Four blocks hold the two lift shafts of a warehouse robot above its cast floor.

From the shaft's axis and the block's inner face:
- the machined floor pad is 48 mm below the axis;
- two M10 screws come up through the pad, 27 mm to each side, 10 mm from the inner face;
- between them a 10 mm dowel stands 8 mm proud;
- the bearing is a 6206, 62 mm outside and 16 mm wide, flush with the inner face. The shaft's shoulder pushes it outward.

Room: moving links pass 22 mm from the inner face, pins swing past 40 mm ahead of the axis, and a cable carrier lies 39 mm above the axis.

The shaft pushes with up to 9 kN, level and square to its own axis, at every lift. The same block must fit all four places; that makes 4,000 a year.

The push of 9 kN acts 48 mm above the pad and tries to tip the block: 432 N m. The far screw resists over 27 + 37 = 64 mm, so it sees 6.8 kN, which an M10 holds easily. In aluminium I give it 16 mm of thread.

6061-T6 is cut from plate by laser, then milled and bored. A casting would need the same machining, and this shape has little to gain from one.

The outline is a 37 mm radius over straight sides, which leaves 6 mm of metal round the bearing. The block is 20 mm thick: 16 mm for the bearing and a 4 mm lip with a 55 mm bore. The lip takes the shaft's outward push, so no retaining ring is needed. The seat is bored to 61.97 mm to hold the outer ring tight.

The dowel hole lies midway between the threads, and the block is symmetrical about it, so it fits every corner.

The model, in build123d:

```python
"""Bearing block, about the shaft's axis: y is up, and z runs outward from the inner face at z = 0."""

from build123d import *

SHAFT_Z = 90
BLOCK_T = 20
BLOCK_R = 37
BLOCK_THREAD = 16
BLOCK_BOLT_X = 27
BLOCK_SHOULDER_D = 55
BEARING_W = 16
BEARING_SEAT = 61.97
DOWEL_D = 10
DOWEL_PROUD = 8
BLOCK_PAD_Z = 42
PITCH = {3: 0.5, 4: 0.7, 5: 0.8, 6: 1, 8: 1.25, 10: 1.5, 12: 1, 22: 1}
TAP_DRILL = {4: 3.3, 5: 4.2, 6: 5, 8: 6.8, 10: 8.5, 12: 11}
SIDES = (-1, 1)
ON_BASE = (Align.CENTER, Align.CENTER, Align.MIN)
CUT = Mode.SUBTRACT


def rod(d, z0, z1, at=((0, 0),), mode=Mode.ADD):
    with Locations(*[(x, y, z0) for x, y in at]):
        Cylinder(d / 2, z1 - z0, align=ON_BASE, mode=mode)


def bore(d, z0, z1, at=((0, 0),)):
    rod(d, z0, z1, at, CUT)


def cone(d0, d1, z0, z1, at=((0, 0),), mode=Mode.ADD):
    with Locations(*[(x, y, z0) for x, y in at]):
        Cone(d0 / 2, d1 / 2, z1 - z0, align=ON_BASE, mode=mode)


def lead_in(d, z, way, at=((0, 0),), size=0.5):
    """A chamfer at the mouth of a bore that opens up (way 1) or down (way -1)."""
    if way > 0:
        cone(d, d + 2 * size, z - size, z, at, CUT)
    else:
        cone(d + 2 * size, d, z, z + size, at, CUT)


def about(centre, width):
    return (centre - width / 2, centre + width / 2)


def prism(sketch, z0, z1, draft=0.0):
    """The sketch drawn from z0 to z1, narrowing by the draft."""
    face = (Pos(0, 0, z0) * sketch).face()
    return extrude(face if face.normal_at().Z * (z1 - z0) > 0 else -face, abs(z1 - z0), taper=draft, mode=Mode.PRIVATE)


def raised(sketch, z0, z1, draft=0.0, mode=Mode.ADD):
    add(prism(sketch, z0, z1, draft), mode=mode)


def outline(points, radius=0):
    with BuildSketch(mode=Mode.PRIVATE) as shape:
        with BuildLine():
            Polyline(*points, close=True)
        make_face()
        if radius:
            fillet(shape.vertices(), radius)
    return shape.sketch


def rounded(xs, ys, radius):
    return outline([(xs[0], ys[0]), (xs[1], ys[0]), (xs[1], ys[1]), (xs[0], ys[1])], radius)


def facing(point, way, x_dir=None):
    """A place whose z points that way."""
    return Location(Plane(point, x_dir=x_dir or ((0, 1, 0) if way[0] else (1, 0, 0)), z_dir=way))


def drilled(d, z0, z1, at):
    return [Solid.make_cylinder(d / 2, z1 - z0, Plane((x, y, z0))) for x, y in at]


def tapped(size, top, bottom, at):
    """Threads from top down to bottom, with their drilled holes three pitches deeper."""
    return drilled(size, bottom, top, at) + drilled(TAP_DRILL[size], bottom - 3 * PITCH[size], bottom, at)


def dowel_holes(at):
    """Reamed blind holes from z = 0 down, for the free end of a dowel."""
    depth = DOWEL_PROUD + 1
    return drilled(DOWEL_D, -depth, 0, at) + drilled(DOWEL_D - 0.3, -depth - 1, -depth, at)


BLOCK_BASE = BLOCK_PAD_Z - SHAFT_Z


def block_outline(stock=0):
    with BuildSketch(mode=Mode.PRIVATE) as shape:
        Circle(BLOCK_R)
        add(rounded(about(0, 2 * BLOCK_R), (BLOCK_BASE - stock, 0), 0))
    return shape.sketch


with BuildPart() as housing:
    raised(block_outline(), 0, BLOCK_T)
    bore(BEARING_SEAT, 0, BEARING_W)
    lead_in(BEARING_SEAT, 0, -1)
    bore(BLOCK_SHOULDER_D, 0, BLOCK_T)
    with Locations(facing((0, BLOCK_BASE, BLOCK_T / 2), (0, -1, 0))):
        add(tapped(10, 0, -BLOCK_THREAD, [(e * BLOCK_BOLT_X, 0) for e in SIDES]) + dowel_holes([(0, 0)]), mode=CUT)
        lead_in(DOWEL_D, 0, 1)

result = housing.part
```
